In the nose of a drone, the camera hangs between two upright cheeks; this part is one cheek and must serve on either side. Take x backward from the front standoffs' axis and z up from the floor, in mm.

- Floor: 3 thick, with a slot 6.55 x 2.05 centred on x = -3.
- Roof: 2 thick, its underside held at z = 25 by the standoffs, with the same slot centred on x = 9.
- Both slots are finished to the cheek's gauged sheet: 0.05 wider than its true thickness, so 2.05 for a sheet of 2.00.
- Screws in the standoffs draw floor and roof together. The cheek must be clamped by them and not rattle.
- A soft insert carries the camera and buttons into the cheek. Its neck is 2 long, and its outline lies 2.35 outside a triangle with corners at (±1.7, 0) and (0, -5.4). The insert's origin is at x = -8.2, z = 15.5, and its narrow end points down and 20 degrees forward.
- The nose is knocked in many crashes.
- 4,000 a year.

The slots and the insert's neck call for 2 mm sheet. Quasi-isotropic T700 plate is stiff in every direction of the cheek, and routing gives the whole profile. The piece is flat and the same from both faces, so one shape serves left and right.

One tab stands in the floor and one in the roof, each 6.5 mm long, with 0.05 mm of play in its slot. The height between shoulders is 25.04 mm. That is 0.04 mm more than the standoffs, so tightening the screws pinches the cheek. The price is close control of this height and of the standoffs' length: a short cheek and a long standoff both eat into the pinch, and their errors together must stay under 0.04 mm.

Relief cuts of 1 mm radius beside each tab let the shoulders sit flat on the plates. The insert's seat is 0.1 mm smaller all round than its neck, so the soft material grips. The profile reaches 19.5 mm ahead of the standoffs. Two windows and a slit lighten it.

The model, in CadQuery:

```python
"""Camera plate. Lies flat; its y is upright in the frame. One tab stands in the floor (MIDDLE_T thick), one in the roof (TOP_T thick)."""

import math
import cadquery as cq

MIDDLE_T = 3
TOP_T = 2
CAMERA_T = 2
STANDOFF_L = 25
WINDOW_R = 1.1
LEAD_IN = 0.3
CAMERA_PINCH = 0.04  # taller than the standoffs, so that the front screws clamp the shoulders
CAMERA_H = STANDOFF_L + CAMERA_PINCH
CAMERA_FRONT = [(-6, CAMERA_H), (-14.5, 22.5), (-19.5, 10), (-19, 8), (-13, 4.5), (-10, 0)]
CAMERA_BACK = [(4, 0), (5, 10), (6.5, 14), (16, 23), (16, CAMERA_H)]
CAMERA_WINDOWS = [[(-3, 17.5), (1, 11), (4.5, 18), (1.5, 20.5)], [(-8.5, 3), (-1, 2.5), (-2.5, 10)]]
CAMERA_SLIT, CAMERA_SLIT_W = [(-15.8, 9.8), (-14.9, 14)], 2.4
CAMERA_CORNER_R = 0.4
TAB_L = 6.5
TOP_TAB_X = 9
LOW_TAB_X = -3
TAB_RELIEF_R = 1
INSERT_X, INSERT_Z = -8.2, 15.5
INSERT_LEAN = 20
INSERT_SPREAD, INSERT_DROP = 1.7, 5.4
INSERT_SEAT_R = 2.25
ROOF_Z = STANDOFF_L + TOP_T


def outward(points):
    """The outward corners of a counterclockwise polygon."""
    corners = zip(points[-1:] + points[:-1], points, points[1:] + points[:1])
    return [b for a, b, c in corners if (b[0] - a[0]) * (c[1] - b[1]) - (b[1] - a[1]) * (c[0] - b[0]) > 1e-6]


def window(points):
    return cq.Workplane("XY").polyline(points).close().extrude(CAMERA_T).edges("|Z").fillet(WINDOW_R)


def slot(start, end, width):
    return (
        cq.Workplane("XY")
        .center((start[0] + end[0]) / 2, (start[1] + end[1]) / 2)
        .slot2D(math.dist(start, end) + width, width, math.degrees(math.atan2(end[1] - start[1], end[0] - start[0])))
        .extrude(CAMERA_T)
    )


def teardrop(radius):
    """The insert's seat, with the middle of its wide end at the origin."""
    return (
        cq.Workplane("XY")
        .polyline([(INSERT_SPREAD, 0), (-INSERT_SPREAD, 0), (0, -INSERT_DROP)])
        .close()
        .offset2D(radius)
        .extrude(CAMERA_T)
    )


def tab(x, shoulder, tip, way):
    a, b = x - way * TAB_L / 2, x + way * TAB_L / 2
    return [(a, shoulder), (a, tip), (b, tip), (b, shoulder)]


low = tab(LOW_TAB_X, 0, LEAD_IN - MIDDLE_T, 1)
top = tab(TOP_TAB_X, CAMERA_H, ROOF_Z, -1)
outline = CAMERA_FRONT + low + CAMERA_BACK + top
rounded = outward(outline)
plate = (
    cq.Workplane("XY")
    .polyline(outline)
    .close()
    .extrude(CAMERA_T)
    .edges("|Z")
    .filter(lambda e: any(math.dist((e.Center().x, e.Center().y), p) < 1e-4 for p in rounded))
    .fillet(CAMERA_CORNER_R)
)

relief_x = TAB_L / 2 + TAB_RELIEF_R
reliefs = (
    cq.Workplane("XY")
    .pushPoints([(x + side * relief_x, y) for x, y in ((LOW_TAB_X, 0), (TOP_TAB_X, CAMERA_H)) for side in (-1, 1)])
    .circle(TAB_RELIEF_R)
    .extrude(CAMERA_T)
)
plate = plate.cut(reliefs)
for points in CAMERA_WINDOWS:
    plate = plate.cut(window(points))
plate = plate.cut(slot(*CAMERA_SLIT, CAMERA_SLIT_W))
plate = plate.cut(
    teardrop(INSERT_SEAT_R).rotate((0, 0, 0), (0, 0, 1), -INSERT_LEAN).translate((INSERT_X, INSERT_Z, 0))
)

result = plate
```
